- Anchors both ends of an open AT5 belt, 25 wide, to a moving carriage. The ends meet in its middle.
- Datum: centre of the carriage's floor; y along the belt.
- The belt's land plane must lie 6.5 above the floor.
- Dowels: 5 mm, 3 proud of the floor, at (−17.5, ±32.5).
- Clamps press on the belt from above. Their M4 screws pass down into the floor at (±17, ±21) and (±17, ±44).
- Screw heads, 8.5 across and 5 high, stand on the floor at (±21, ±52.5).
- It may reach y = ±70 at most, to stay clear of a pulley flange in a runaway.
- Each belt end pulls up to 1,087 N; one belt tooth holds 88 N.
- 500 a year.

At 88 N a tooth, 1,087 N needs 12.4 teeth, so each belt end gets 13. That makes 26 grooves at 5 mm pitch and a plate 130 mm long, inside the ±70 limit. One plate for both ends keeps the pitch unbroken, and the belt's static tension is balanced within it. Only the thrust passes on to the carriage.

It is milled from 6061-T6 flat bar, 50 x 8, to 44 wide and 6.5 thick. Each groove is slotted 2.7 wide and 1.3 deep, and a pointed cutter then slopes its flanks to 25°.

Beyond y = ±47.5 the plate narrows to 32 mm and passes between the floor's screw heads with 0.75 mm either side.

The dowel holes are 5.2 mm. They place the plate while it is loose, and the clamped screws then hold it by friction.

The model, in build123d:

```python
"""Toothed plate. One plate takes both ends of the belt, which meet in its middle."""

import math
from build123d import *

CLEAR = {3: 3.4, 4: 4.5, 5: 5.5}
DOWEL_D = 5


def four(a, b):
    """The corners of a rectangle about the origin."""
    return [(-a, -b), (a, -b), (a, b), (-a, b)]


SADDLE_Z = 44
SADDLE_FLOOR = 7
SADDLE_DOWELS = [(-17.5, -32.5), (-17.5, 32.5)]  # the dowels in the carriage's floor, which place this plate
POCKET_R = 4.5
AXIS_Z = 39
BELT_PITCH = 5
FLANK = 25
PULLEY_D = 37
GROOVE_DEPTH = 1.3
GROOVE_W = 2.7
CLAMP_W = 44
CLAMP_TEETH = 13
GRIP_L = CLAMP_TEETH * BELT_PITCH
CLAMP_Y = GRIP_L / 2
CLAMP_HOLES = four(17, 11.5)
TONGUE_W, TONGUE_Y, DOWEL_PLAY = 32, 47.5, 0.2  # the plate's ends pass between the screw heads on the floor
CLAMP_Z, BELT_Z = SADDLE_Z + SADDLE_FLOOR, AXIS_Z + PULLEY_D / 2
CLAMP_SCREWS = [(x, s * CLAMP_Y + y) for s in (-1, 1) for x, y in CLAMP_HOLES]
UP = (0, 0, 1)
DOWN = (0, 0, -1)


def facing(way, x, y, z):
    """A place whose z points that way."""
    return Plane((x, y, z), z_dir=way).location


def outline(corners, plane=Plane.XY):
    """A sketch through corners (u, v) or (u, v, radius)."""
    with BuildSketch(plane) as sketch:
        Polygon(*[c[:2] for c in corners], align=None)
        for u, v, radius in (c for c in corners if len(c) == 3):
            fillet(sketch.vertices().sort_by_distance((u, v, 0))[0], radius)
    return sketch.sketch


def symmetric(half):
    """The corners of the right half, and their mirror images."""
    return half + [(-c[0], *c[1:]) for c in reversed(half)]


def turned(profile):
    """A solid of revolution about z, through (radius, z)."""
    with BuildPart() as solid:
        revolve(outline(profile, Plane.XZ), Axis.Z)
    return solid.part


def bore(d, depth, lead_in=0.0):
    """A flat-bottomed or through hole."""
    mouth = [(d / 2 + lead_in, 0), (d / 2, -lead_in)] if lead_in else [(d / 2, 0)]
    return turned([(0, 0), *mouth, (d / 2, -depth), (0, -depth)])


def holes(shape, way, places):
    """Sinks that hole into the part being built, at each place on a face that looks that way."""
    with Locations(*[facing(way, *p) for p in places]):
        add(shape, mode=Mode.SUBTRACT)


def tooth_corners(width, depth):
    """A belt tooth or its groove: (along, down from the land)."""
    root = width / 2 + depth * math.tan(math.radians(FLANK))
    return [(-root, 0), (-width / 2, depth), (width / 2, depth), (root, 0)]


def toothed_plate_plan():
    quarter = [(CLAMP_W / 2, TONGUE_Y, 1), (TONGUE_W / 2, TONGUE_Y, POCKET_R), (TONGUE_W / 2, GRIP_L, 1)]
    return symmetric([(x, -y, r) for x, y, r in reversed(quarter)] + quarter)


top = BELT_Z - CLAMP_Z
with BuildPart() as groove:
    extrude(outline([(u, top - v) for u, v in tooth_corners(GROOVE_W, GROOVE_DEPTH)], Plane.YZ), CLAMP_W / 2, both=True)
with BuildPart() as plate:
    extrude(outline(toothed_plate_plan()), top, dir=UP)
    with GridLocations(0, BELT_PITCH, 1, 2 * CLAMP_TEETH):
        add(groove, mode=Mode.SUBTRACT)
    holes(bore(CLEAR[4], top), DOWN, [(x, y, 0) for x, y in CLAMP_SCREWS])
    holes(bore(DOWEL_D + DOWEL_PLAY, top), DOWN, [(x, y, 0) for x, y in SADDLE_DOWELS])

result = plate.part
```
